- Holds a shaft O-ring in its gland against air pressure and spaces a ball bearing from that gland.
- Housing seat: 16.01 mm bore, shared with the bearing. At its bottom is the gland, 13.2 mm across, holding a 10.5 x 1.5 O-ring.
- Bearing 8 x 16 x 5 on the other side: its inner ring is 10.6 mm outside and turns; its outer ring starts at 11 mm.
- Shaft: 10.6 mm land. It begins with a cone 1.1 mm long, starting level with the bearing's face.
- With the bearing against its snap ring, the seat's bottom is 1.6 mm from the bearing's face. This ring fills that space but for 0.1 mm, the bearing's end play.
- 0.6 MPa; the shaft swings 120 degrees.
- Quantity: 1,000 a year.

The O-ring pushes on this ring with 0.6 x π/4 x (13.2² - 10.6²) = 29 N, so strength is no issue. Fit is. I turn it from 303 stainless, which machines cleanly and does not rust in damp air, and face both sides because the thickness places the bearing. It is held to ±0.03 mm.

It is 1.5 mm thick. The shaft's cone takes up the first 1.1 mm, so the last 0.4 mm lies over the full land and closes the gap there. The bore is 10.7 mm, 0.05 mm clear all round, too narrow for the rubber to creep into.

On the bearing side the bore has a 0.5 mm chamfer and opens to 11.7 mm. The ring then bears only on the outer ring and never rubs the turning one. The outside, 15.96 mm, slides into the seat behind a small chamfer.

The model, in build123d:

```python
"""Front back-up ring. Closes the front gland round the full seal land; the chamfer of its bore keeps it off the bearing's inner ring."""

from build123d import *

LEAD_IN = 0.3
GLAND_PLAY = 0.1
LAND_D = 10.6
BACKUP_T, BACKUP_PLAY, BACKUP_RELIEF = 1.5, 0.04, 0.5
FRONT_BEARING = (8, 16, 5, 10.6)


def half_section(points):
    """The half section of a turned shape, from (radius, z) corners."""
    with BuildSketch(Plane.XZ) as section:
        Polygon(*points, align=None)
    return section.sketch


BACKUP_R, BACKUP_BORE_R = (FRONT_BEARING[1] - BACKUP_PLAY) / 2, (LAND_D + GLAND_PLAY) / 2

with BuildPart() as ring:
    revolve(half_section([(BACKUP_BORE_R + BACKUP_RELIEF, 0), (BACKUP_R, 0), (BACKUP_R, BACKUP_T - LEAD_IN), (BACKUP_R - LEAD_IN, BACKUP_T),
                          (BACKUP_BORE_R, BACKUP_T), (BACKUP_BORE_R, BACKUP_RELIEF)]), Axis.Z)

result = ring.part
```
